A roller gauge has two optical heads of 5 kg each that hang from one horizontal member, which the operator pushes sideways with up to 30 N; a hard stop of its carriage puts 100 N sideways on each of the heads' four hangers. Measured from the member's middle, with x along it and heights from its underside, it lies between four uprights at x = ±280 mm whose facing sides are 80 mm apart, and M6 corner brackets join it to them at a height of 20 mm. The heads' hangers meet its underside with M6 screws at x = ±108 and ±428 mm, in two rows 40 mm apart, and must be able to slide along x while the heads are set; 30 members are needed a year.

Hangers that slide call for slots rather than holes, so this is a length of 40 x 80 slotted profile in 6063-T6, sawn square and not machined further. Laid flat, its 80 mm fills the gap between the uprights. Its two lower slots are 40 mm apart, as the hangers need, and the slot in each side lies at 20 mm, level with the corner brackets.

Each hanger carries 25 N. The outer one sits 148 mm beyond the upright, which gives 25 N x 148 mm = 3.7 N m downwards and, in a hard stop, 100 N x 148 mm = 15 N m sideways. Both are small for this section.

The length follows from the outermost screws. A 15 mm slot nut at 428 mm ends at 435.5 mm, so a half length of 440 mm keeps it wholly inside the slot. The total is 880 mm.

The part in build123d (millimetres):

```python
"""Gantry beam. Here x starts at one end, so that the member's middle is at x = 440, and z = 0 is at mid-height, so that its underside is at z = -20."""

from functools import cache
from math import radians, tan
from typing import NamedTuple
from build123d import *

PX = (1, 0, 0)
PZ = (0, 0, 1)
BOTH = (-1, 1)
ON = (Align.CENTER, Align.CENTER, Align.MIN)
DRILL_POINT = 118


class Series(NamedTuple):
    """A family of slot 8 profiles: cell, lip, the slot's room, and the hollows."""
    cell: float
    lip: float
    room: float
    shoulder: float
    deep: float
    hollow: float
    wall: float


S40 = Series(cell=40, lip=4.3, room=20, shoulder=7.6, deep=12.3, hollow=12.4, wall=2.2)
SLOT, CORE, PROFILE_R, TAPPED_WALL = 8.2, 6.8, 2, 5
CELL = S40.cell
BEAM_L = 880


def place(point, up=PZ, along=None):
    return Plane(origin=point, z_dir=up, x_dir=along).location


def drill(*groups):
    """Cuts the holes from the piece that is being built."""
    for h in groups:
        with Locations(*[place(p, h.way) for p in h.at]):
            if h.tap:
                Cylinder(h.tap / 2, h.thread, align=ON, mode=Mode.SUBTRACT)
            if h.depth > h.thread:
                Cylinder(h.d / 2, h.depth, align=ON, mode=Mode.SUBTRACT)
            if h.sink:
                Cone(h.sink / 2, h.d / 2, (h.sink - h.d) / 2, align=ON, mode=Mode.SUBTRACT)
            if h.bore:
                Cylinder(h.bore[0] / 2, h.bore[1], align=ON, mode=Mode.SUBTRACT)
            if h.blind:
                with Locations((0, 0, h.depth)):
                    Cone(h.d / 2, 0, h.d / 2 / tan(radians(DRILL_POINT / 2)), align=ON, mode=Mode.SUBTRACT)


@cache
def profile_section(series, cores, thick=None):
    """Cells in a row along x. thick: the "ends" or the "sides" have a wall that takes a thread."""
    half, end = series.cell / 2, cores[-1] + series.cell / 2
    floor = series.room / 2 - (series.deep - series.shoulder)
    slot = [(SLOT / 2, half), (SLOT / 2, half - series.lip), (series.room / 2, half - series.lip), (series.room / 2, half - series.shoulder), (floor, half - series.deep)]
    to_end, to_side = (half - (TAPPED_WALL if thick == face else series.wall) for face in ("ends", "sides"))
    with BuildSketch() as section:
        RectangleRounded(2 * end, series.cell, PROFILE_R)
        with Locations(*[Location((x, 0), turn) for x in cores for turn in (0, 180)], Location((cores[0], 0), 90), Location((cores[-1], 0), -90)):
            Polygon(*slot[::-1], *[(-x, y) for x, y in slot], align=None, mode=Mode.SUBTRACT)
        with Locations(*[(x, 0) for x in cores]):
            Circle(CORE / 2, mode=Mode.SUBTRACT)
        with Locations(*[(i * (cores[-1] + (series.hollow + to_end) / 2), j * (series.hollow + to_side) / 2) for i in BOTH for j in BOTH]):
            RectangleRounded(to_end - series.hollow, to_side - series.hollow, 1, mode=Mode.SUBTRACT)
        for a, b in zip(cores, cores[1:]):
            reach = (b - a) / 2
            web = [(reach - series.hollow, to_side), (reach - series.hollow, floor + series.hollow - half + series.deep), (reach - half + series.deep, floor)]
            side = [(x, -y) for x, y in web] + web[::-1]
            with Locations(((a + b) / 2, 0)):
                Polygon(*side, *[(-x, -y) for x, y in side], align=None, mode=Mode.SUBTRACT)
    return section.sketch


PAIR = (-CELL / 2, CELL / 2)
BEAM_SECTION = Plane.YZ * profile_section(S40, PAIR, "ends")
section = BEAM_SECTION
way = PX
length = BEAM_L
holes = ()

with BuildPart() as part:
    extrude(section, length, dir=way)
    drill(*holes)

result = part.part
```
